Body of a cabinet-roof exhaust fan: leads air up into the wheel and out through filters on four sides, and carries everything else.

Heights are from the roof's upper face, plan positions from the wheel's axis, in mm.
- Roof: 291 square hole, sheet 1.5 to 3.5. Pushed in by hand from above (under 200 N), released from inside. Foam gasket, 5 thick, fitted at 3.5.
- Wheel: 220 diameter; eye 159, lower edge at -15.5; blades from -3.5.
- Fan carrier: 4.2 screws at (±127, ±52), seat +55.5; 1.42 kg fan, 41 to 43 Hz.
- Hood: M4 screws at (±150, ±150), underside +67.3.
- Four upright filter mats, 290 x 57 x 10, under a frame at +61.7.
- Terminal block, 14 x 32, at (127, 97); capacitor 38 x 28 x 17 and cord grip, screws 16 apart, beside it.
- Depth below datum: 40 at most.
- IP54, -10 to +55 °C; finger guard to ISO 13857.
- 4,000 a year.

At 4,000 a year one injection moulding can hold the inlet, guard, slots, posts and catches together. Flame-retardant PC-ABS suits a mains enclosure and lets the catches flex.

- The walls flare at 25°, so upright mould teeth open 28 slots a side without side cores.
- Four groups of five fingers have shoulders stepped by 0.5 mm, one for each sheet thickness from 1.5 to 3.5 mm. Slides in the mould free them.
- The inlet ring is 155 mm outside, 2 mm clear of the wheel's eye. Guard slots stay under 6 mm, with the blades 11 mm or more above.
- Four tapered, hollow towers take the carrier. Each has a web to one wall and a 2.8 mm brace to the next, to keep sway above 43 Hz.
- The mats stand level with the slot floors, so water drains outward. A 4 mm gutter and an 11 mm kerb catch what soaks through.
- The hood posts are cored from below, which keeps their walls near 3.5 mm.

The model, in FreeCAD:

```python
"""Base. Z = 0 is the collar's lower edge; the roof's upper face, from which the brief gives heights, is at Z = 32.5 (ROOF_Z)."""

import FreeCAD as App
import Part
from FreeCAD import Vector
from math import cos, radians, sin, tan

HEIGHT = 101
HOOD_T = 1.21  # 18 gauge
SCREW_PITCH = 300
CEILING = HEIGHT - HOOD_T
WALL, RIB, DRAFT, RIB_DRAFT = 2.5, 2, 1, 0.6
CUTOUT, FLANGE_Z = 291, 34  # filter fan cut-out; the flare's underside
OVERTRAVEL = 1.5  # a bent catch stands 1 higher, so the unit is pressed past its seat to latch
ROOF_Z, LEDGE_Z = FLANGE_Z - OVERTRAVEL, FLANGE_Z + WALL
COLLAR_W, COLLAR_R = CUTOUT - 3, 1.5
PANEL_W, RECESS_W = 233, 269
CENTRING_PITCH, CENTRING_Z, CENTRING_W, CENTRING_H = 185, 3, 1.2, 0.8
FLARE_W, FLARE_ANGLE, FLARE_R, FLARE_T = 320, 25, 4, 3.1
SLOTS, SLOT_PITCH, SLOT_W, TRAY_Z = 28, 10, 5, 39
RIM_W, RIM_Z = 378, 90
KERB_W, KERB_Z, GUTTER = 290, 50, 4  # water that passes a mat falls into the gutter and drains outward
GROOVE_OUT, GROOVE_IN, GROOVE_H, GROOVE_R = 317.5, 298.5, 2, 2
CATCH_X, CATCH_PITCH, CATCH_W, CATCH_T, ROOT_R = 120, 5, 3.3, 1.8, 1
CATCH_ROOT, CATCH_MID, CATCH_TIP = (140.5, 0), (142.8, 15), (148.5, 28)
ROOF_SHEETS = (1.5, 2, 2.5, 3, 3.5)  # one catch of each group locks under each thickness
FOOT_T = 3.2
CATCH_TOPS = [ROOF_Z - sheet for sheet in ROOF_SHEETS]
NOSE_Y, NOSE_Z = CUTOUT / 2 + 0.3, FLANGE_Z - 1  # presses on the cut edge, so a loaded catch can't splay
CATCH_NECK, HEEL_Y = (144.2, 24), 142.7
STOP_Y, STOP_T, STOP_H = 138.3, 1.7, 3  # a rib that ends the catches' travel
POST_W, POST_R, POST_CORE_W, POST_CORE_R, SPIGOT_D = 14, 2, 7, 1.5, 11.4
INSERT_HOLE = 5.6
INSERT_L = 8
INSERT_HEAD_T = 0.8
POST_Z, INSERT_DEPTH = CEILING - INSERT_HEAD_T, INSERT_L + 1.5
GUSSETS, GUSSET_PITCH, BARS, BAR_PITCH, BAR_L = 5, 70, 7, 40, 6
THROAT_D, BELL_R, BELL_H = 150, 18, 20  # 2 clear of the impeller's eye
HUB_R, HUB_H, SPOKES = 17, 3.2, 12
RINGS, RING_PITCH, RING_T, RING_H = 7, 7.5, 2, 6
TOWER_X, TOWER_Y, TOWER_D, TOWER_TAPER = 127, 52, 22, 4
BRACE_T, BRACE_Z, BRACE_END_Z = 2.8, 66, 24  # the braces keep the fan's sway well above its running speed
BOSS_D, PILOT_D, PILOT_L, PILOT_LEAD = 9, 3.3, 15.5, 0.6
POCKET_L, POCKET_W, POCKET_H = 70, 58, 20
GRIP_X = 102
GRIP_Z = 8
GRIP_PITCH = 16
GRIP_GAP = 5
GRIP_W = 7
GRIP_PILOT = 2.3
SEAL_GAP = 3.1
LIP_H = 4.5
FRAME_Z = CEILING - SEAL_GAP - WALL
MAT_T = 10
MAT_IN = KERB_W / 2 + GUTTER
MAT_OUT = MAT_IN + MAT_T
WHEEL_D = 220
EYE_Z = 17
FAN_H = 71
MOTOR_Z = EYE_Z + FAN_H
TERMINAL_X, TERMINAL_Y = 127, 97  # beside the carrier, open from above
TERMINAL_W = 14
TERMINAL_L = 32
TERMINAL_Z = POCKET_H + WALL
CAP_X = 98
CAP_Y = 120
CAP_H = 17
CAP_LUG = 20
CAP_LUG_T = 2


def grid(dx, dy):
    return [(x, y) for x in (-dx / 2, dx / 2) for y in (-dy / 2, dy / 2)]


def row(pitch, count):
    return [(k - (count - 1) / 2) * pitch for k in range(count)]


POSTS = grid(SCREW_PITCH, SCREW_PITCH)
TOWERS = grid(2 * TOWER_X, 2 * TOWER_Y)
CAP_SCREW = (CAP_X - CAP_LUG, CAP_Y)
CAP_SEAT = TERMINAL_Z + CAP_H - CAP_LUG_T
GRIP_SCREWS = [(GRIP_X, TERMINAL_Y + side * GRIP_PITCH / 2) for side in (-1, 1)]
ORIGIN = Vector(0, 0, 0)
UP = Vector(0, 0, 1)
DOWN = Vector(0, 0, -1)


def around(shapes, count=4):
    """Copies of the shapes, evenly turned about the Z axis."""
    return [s.rotated(ORIGIN, UP, 360 * k / count) for k in range(count) for s in shapes]


def in_quadrants(shape):
    """The shape and its mirror images in the other three quadrants."""
    return around([shape, shape.mirror(ORIGIN, Vector(1, 0, 0))], 2)


def upright_edges(shape):
    return [e for e in shape.Edges if e.BoundBox.ZLength > 0.5]


def tapered_block(length, width, z0, z1, opening, radius=0):
    """A block, length x width at z0, whose sides open upward by `opening` degrees."""
    low, high = sorted((z0, z1))
    slope = tan(radians(opening))
    x1, y1 = length / 2 + (low - z0) * slope, width / 2 + (low - z0) * slope
    x2, y2 = length / 2 + (high - z0) * slope, width / 2 + (high - z0) * slope
    # a wedge tapers along Y, so it is stood up
    block = Part.makeWedge(-x1, low, -y1, -y2, -x2, x1, high, y1, y2, x2)
    block = block.rotated(ORIGIN, Vector(1, 0, 0), 90)
    if radius:
        block = block.makeFillet(radius, upright_edges(block))
    return block


def tapered_square(width, radius, z0, z1, opening):
    return tapered_block(width, width, z0, z1, opening, radius)


def tapered_pin(position, radius, z0, z1, taper):
    """A round pin that narrows from z0 to z1, upward or downward."""
    height = abs(z1 - z0)
    tip = radius - height * tan(radians(taper))
    return Part.makeCone(radius, tip, height, Vector(*position, z0), UP if z1 > z0 else DOWN)


def rounded_square(width, radius, z):
    """A wire round a square with rounded corners."""
    side, centre = width / 2, width / 2 - radius
    middle = centre + radius * cos(radians(45))
    line = Part.makeLine(Vector(side, -centre, z), Vector(side, centre, z))
    corner = Part.Arc(Vector(side, centre, z), Vector(middle, middle, z), Vector(centre, side, z)).toShape()
    return Part.Wire(around([line, corner]))


def collar_block(inset, z0, z1):
    """The collar's outline, set back at the corners for the catches."""
    block = tapered_block(COLLAR_W - 2 * inset, RECESS_W - 2 * inset, z0, z1, DRAFT)
    block = block.fuse(tapered_block(PANEL_W - 2 * inset, COLLAR_W - 2 * inset, z0, z1, DRAFT)).removeSplitter()
    block = block.makeFillet(COLLAR_R, upright_edges(block))
    if inset:
        block = block.makeFillet(ROOT_R, [e for e in block.Edges if e.CenterOfMass.z < z0 + 0.01])
    return block


def base_outside():
    return collar_block(0, 0, FLANGE_Z).fuse([
        tapered_square(FLARE_W, FLARE_R, FLANGE_Z, RIM_Z, FLARE_ANGLE),
        tapered_square(RIM_W, FLARE_R + WALL, RIM_Z, CEILING, DRAFT),
    ]).removeSplitter()


def outlet_room():
    """The hollow of the flare with its slots, whose floors drain the tray."""
    inside = FLARE_W + 2 * ((TRAY_Z - FLANGE_Z) * tan(radians(FLARE_ANGLE)) - FLARE_T / cos(radians(FLARE_ANGLE)))
    room = tapered_square(inside, FLARE_R - FLARE_T, TRAY_Z, CEILING, FLARE_ANGLE)
    slot = tapered_block(RIM_W / 2 - MAT_IN, SLOT_W, TRAY_Z, CEILING, RIB_DRAFT)
    slots = [slot.translated(Vector((RIM_W / 2 + MAT_IN) / 2, y, 0)) for y in row(SLOT_PITCH, SLOTS)]
    room = room.fuse(around(slots)).removeSplitter()
    bore = RIM_W - 2 * WALL - 2 * (RIM_Z - TRAY_Z) * tan(radians(DRAFT))
    return room.common(tapered_square(bore, FLARE_R, TRAY_Z, CEILING, DRAFT))


def catch_back():
    """Three points of the arc behind a catch, from its foot up."""
    return [(CATCH_ROOT[0] - CATCH_T, FOOT_T), (CATCH_MID[0] - CATCH_T, CATCH_MID[1]), CATCH_NECK]


def catch_stop():
    length = (COLLAR_W - PANEL_W) / 2
    corner = Vector((PANEL_W + COLLAR_W) / 4 - 1 - length / 2, STOP_Y - STOP_T, FLANGE_Z - STOP_H)
    return Part.makeBox(length, STOP_T, STOP_H, corner)


def catch_group():
    """Five curved spring fingers, each with a nose and a shoulder at its own height."""
    fingers = []
    for k, top in enumerate(CATCH_TOPS):
        x = CATCH_X + k * CATCH_PITCH
        finger = tapered_block(CATCH_W, FLARE_W - COLLAR_W, 0, NOSE_Z, RIB_DRAFT)
        finger = finger.translated(Vector(x, CATCH_ROOT[0], 0))
        shoulder = Part.makeBox(CATCH_PITCH, FLARE_W - COLLAR_W, FLANGE_Z - top, Vector(x - CATCH_PITCH / 2, NOSE_Y, top))
        fingers.append(finger.cut(shoulder))
    back, foot = catch_back(), RECESS_W / 2 - 1
    front = [Vector(0, *p) for p in (CATCH_ROOT, CATCH_MID, CATCH_TIP)]
    nose = [Vector(0, *p) for p in (CATCH_TIP, (CATCH_TIP[0] + 0.2, NOSE_Z), (HEEL_Y, NOSE_Z), CATCH_NECK)]
    rear = [Vector(0, *p) for p in reversed(back)]
    base_line = [Vector(0, *p) for p in (back[0], (foot, FOOT_T), (foot, 0), CATCH_ROOT)]
    outline = Part.Wire(
        [Part.Arc(*front).toShape()]
        + Part.makePolygon(nose).Edges
        + [Part.Arc(*rear).toShape()]
        + Part.makePolygon(base_line).Edges
    )
    profile = Part.Face(outline).extrude(Vector(COLLAR_W / 2, 0, 0))
    root = Vector(COLLAR_W / 4, *back[0])
    profile = profile.makeFillet(ROOT_R, [e for e in profile.Edges if e.CenterOfMass.sub(root).Length < 0.01])
    return Part.makeCompound(fingers).common(profile)


def spun(points):
    """The solid that a closed outline of (radius, height) points sweeps about the Z axis."""
    outline = Part.makePolygon([Vector(r, 0, z) for r, z in points + points[:1]])
    return Part.Face(outline).revolve(ORIGIN, UP, 360)


def bell_room(grown=0):
    """The air in the bell mouth; grown by a wall it is the inlet ring's outside."""
    throat, mouth = THROAT_D / 2 + grown, THROAT_D / 2 + BELL_R
    points = [(mouth, grown), (0, grown), (0, BELL_H), (throat, BELL_H), (throat, BELL_R)]
    lines = Part.makePolygon([Vector(r, 0, z) for r, z in points])
    reach = (BELL_R - grown) * cos(radians(45))
    bell = Part.Arc(Vector(throat, 0, BELL_R), Vector(mouth - reach, 0, BELL_R - reach), Vector(mouth, 0, grown))
    return Part.Face(Part.Wire(lines.Edges + [bell.toShape()])).revolve(ORIGIN, UP, 360)


def guard_dish():
    """The room over the finger guard, which dips towards its hub."""
    return spun([(0, HUB_H), (HUB_R, HUB_H), (THROAT_D / 2, BELL_R), (THROAT_D / 2, BELL_H), (0, BELL_H)])


def inlet_openings():
    """The bell mouth less the guard's hub, spokes and rings."""
    openings = bell_room().cut(Part.makeCone(HUB_R - 0.2, HUB_R, HUB_H))
    spoke = tapered_block(WHEEL_D, WALL, 0, BELL_H, RIB_DRAFT)
    openings = openings.cut([spoke.rotated(ORIGIN, UP, 360 * k / SPOKES) for k in range(SPOKES // 2)])
    rise = (BELL_R - HUB_H) / (THROAT_D / 2 - HUB_R)
    radii = [(THROAT_D + RING_T) / 2 - k * RING_PITCH for k in range(1, RINGS + 1)]
    wide = RING_T / 2
    narrow = wide - 2 * RING_H * tan(radians(DRAFT))
    rings = []
    for r in radii:
        z = HUB_H + (r - HUB_R) * rise
        rings.append(spun([(r - narrow, z - RING_H), (r + narrow, z - RING_H), (r + wide, z + RING_H), (r - wide, z + RING_H)]))
    return openings.cut(rings).fuse(guard_dish()).removeSplitter()


def tower_ribs():
    """A web from a tower to the side wall, and a sloping brace across the corner to the next wall."""
    reach = (COLLAR_W / 2 - WALL / 2 - TOWER_Y) / sin(radians(45))
    brace = tapered_block(reach, BRACE_T, WALL, BRACE_Z, -RIB_DRAFT).translated(Vector(reach / 2, 0, 0))
    points = [(0, 0), (reach, 0), (reach, BRACE_END_Z), (0, BRACE_Z), (0, 0)]
    side = Part.Face(Part.makePolygon([Vector(x, -WALL, z) for x, z in points]))
    brace = brace.common(side.extrude(Vector(0, 2 * WALL, 0)))
    brace = brace.rotated(ORIGIN, UP, 135).translated(Vector(TOWER_X, TOWER_Y, 0))
    length = COLLAR_W / 2 - 0.5 - TOWER_X
    web = tapered_block(length, WALL, WALL, KERB_Z, -RIB_DRAFT)
    return brace.fuse(web.translated(Vector(TOWER_X + length / 2, TOWER_Y, 0)))


# Collar, slotted flare, kerb and gasket groove
base = base_outside().cut(outlet_room())
base = base.fuse(tapered_square(KERB_W, COLLAR_R, TRAY_Z, KERB_Z, -DRAFT)).removeSplitter()
base = base.cut(tapered_square(KERB_W - 2 * WALL, ROOT_R, LEDGE_Z, KERB_Z, DRAFT))
base = base.cut(collar_block(WALL, WALL, KERB_Z))
narrowing = GROOVE_H * tan(radians(DRAFT))
groove = Part.makeLoft([
    rounded_square(GROOVE_OUT, GROOVE_R, FLANGE_Z),
    rounded_square(GROOVE_OUT - 2 * narrowing, GROOVE_R - narrowing, FLANGE_Z + GROOVE_H),
], True, True)
base = base.cut(groove.cut(tapered_block(GROOVE_IN, GROOVE_IN, FLANGE_Z, FLANGE_Z + GROOVE_H, DRAFT)))
# coring under the gutter
core_w = (GROOVE_IN - KERB_W) / 2 - RIB
core_x = (KERB_W + core_w) / 2
side_core = tapered_block(core_w, SCREW_PITCH - POST_W, FLANGE_Z, FLANGE_Z + GROOVE_H, -DRAFT)
end_core = tapered_block(PANEL_W, core_w, FLANGE_Z, FLANGE_Z + GROOVE_H, -DRAFT)
base = base.cut(around([side_core.translated(Vector(core_x, 0, 0)), end_core.translated(Vector(0, core_x, 0))], 2))

# Catches and centring ribs
base = base.fuse(in_quadrants(catch_group().fuse(catch_stop()))).removeSplitter()
rib = tapered_block(CENTRING_W, 2 * CENTRING_H, CENTRING_Z, FLANGE_Z, RIB_DRAFT)
base = base.fuse([rib.translated(Vector(x, y, 0)) for x, y in grid(CENTRING_PITCH, COLLAR_W)]).removeSplitter()

# Inlet ring and finger guard
base = base.fuse(bell_room(WALL)).removeSplitter()
base = base.cut(inlet_openings())

# Bars and gussets hold the mats between them and bear the filter frame
bar = tapered_block(BAR_L, WALL, TRAY_Z, FRAME_Z - LIP_H, -RIB_DRAFT)
gusset = tapered_block(RIM_W / 2 - MAT_OUT, WALL, TRAY_Z, FRAME_Z - LIP_H, -RIB_DRAFT)
ribs = [bar.translated(Vector(MAT_IN - BAR_L / 2, y, 0)) for y in row(BAR_PITCH, BARS)]
ribs += [gusset.translated(Vector((RIM_W / 2 + MAT_OUT) / 2, y, 0)) for y in row(GUSSET_PITCH, GUSSETS)]
ribs = Part.makeCompound(around(ribs))
base = base.fuse(ribs.common(tapered_square(FLARE_W - WALL, FLARE_R, FLANGE_Z, RIM_Z, FLARE_ANGLE))).removeSplitter()

# Hood posts, cored from both ends inside the gasket
post = tapered_square(POST_W, POST_R, LEDGE_Z, FRAME_Z, -DRAFT)
post_core = tapered_square(POST_CORE_W, POST_CORE_R, FLANGE_Z, POST_Z - INSERT_DEPTH - WALL, -DRAFT)
base = base.fuse([post.translated(Vector(x, y, 0)) for x, y in POSTS]).removeSplitter()
base = base.cut([post_core.translated(Vector(x, y, 0)) for x, y in POSTS])
base = base.fuse([tapered_pin(p, SPIGOT_D / 2, FRAME_Z, POST_Z, DRAFT) for p in POSTS]).removeSplitter()
base = base.cut([Part.makeCylinder(INSERT_HOLE / 2, INSERT_DEPTH, Vector(*p, POST_Z), DOWN) for p in POSTS])

# Carrier towers, each braced to two walls
base = base.fuse(in_quadrants(tower_ribs())).removeSplitter()
base = base.fuse([tapered_pin(p, TOWER_D / 2, 0, MOTOR_Z, TOWER_TAPER) for p in TOWERS]).removeSplitter()
base = base.cut([tapered_pin(p, TOWER_D / 2 - WALL, 0, MOTOR_Z - PILOT_L - WALL, TOWER_TAPER) for p in TOWERS])

# Terminal pocket, open to the cabinet; its roof lifts the capacitor above the inlet ring's rim
pocket_at = Vector((COLLAR_W - POCKET_L) / 2 - WALL, (RECESS_W - POCKET_W) / 2 - WALL, 0)
pocket_outside = tapered_block(POCKET_L + 2 * RIB, POCKET_W + 2 * RIB, 0, TERMINAL_Z, -DRAFT, ROOT_R + RIB)
pocket = tapered_block(POCKET_L, POCKET_W, 0, POCKET_H, -DRAFT, ROOT_R)
base = base.fuse(pocket_outside.translated(pocket_at)).removeSplitter()
base = base.cut(pocket.translated(pocket_at))
window_w, window_l = TERMINAL_W + 0.3, TERMINAL_L + 0.3
base = base.cut(Part.makeBox(window_w, window_l, WALL, Vector(TERMINAL_X - window_w / 2, TERMINAL_Y - window_l / 2, POCKET_H)))

# Bosses and saddle of the cable clamp
base = base.fuse([tapered_pin(p, GRIP_W / 2, POCKET_H, GRIP_Z, DRAFT) for p in GRIP_SCREWS]).removeSplitter()
saddle = tapered_block(RIB, GRIP_PITCH, POCKET_H, GRIP_Z + GRIP_GAP, DRAFT)
base = base.fuse(saddle.translated(Vector(GRIP_X, TERMINAL_Y, 0))).removeSplitter()
base = base.cut([Part.makeCylinder(GRIP_PILOT / 2, POCKET_H - GRIP_Z, Vector(*p, GRIP_Z)) for p in GRIP_SCREWS])

# Capacitor boss and the screws' pilot holes
base = base.fuse(tapered_pin(CAP_SCREW, BOSS_D / 2, TERMINAL_Z, CAP_SEAT, RIB_DRAFT)).removeSplitter()
lead_r = PILOT_D / 2 + PILOT_LEAD
for top in [Vector(*CAP_SCREW, CAP_SEAT)] + [Vector(*p, MOTOR_Z) for p in TOWERS]:
    base = base.cut([
        Part.makeCylinder(PILOT_D / 2, PILOT_L, top, DOWN),
        Part.makeCone(lead_r, 0, lead_r / tan(radians(30)), top, DOWN),
    ])

result = base.removeSplitter()
Part.show(result)
```
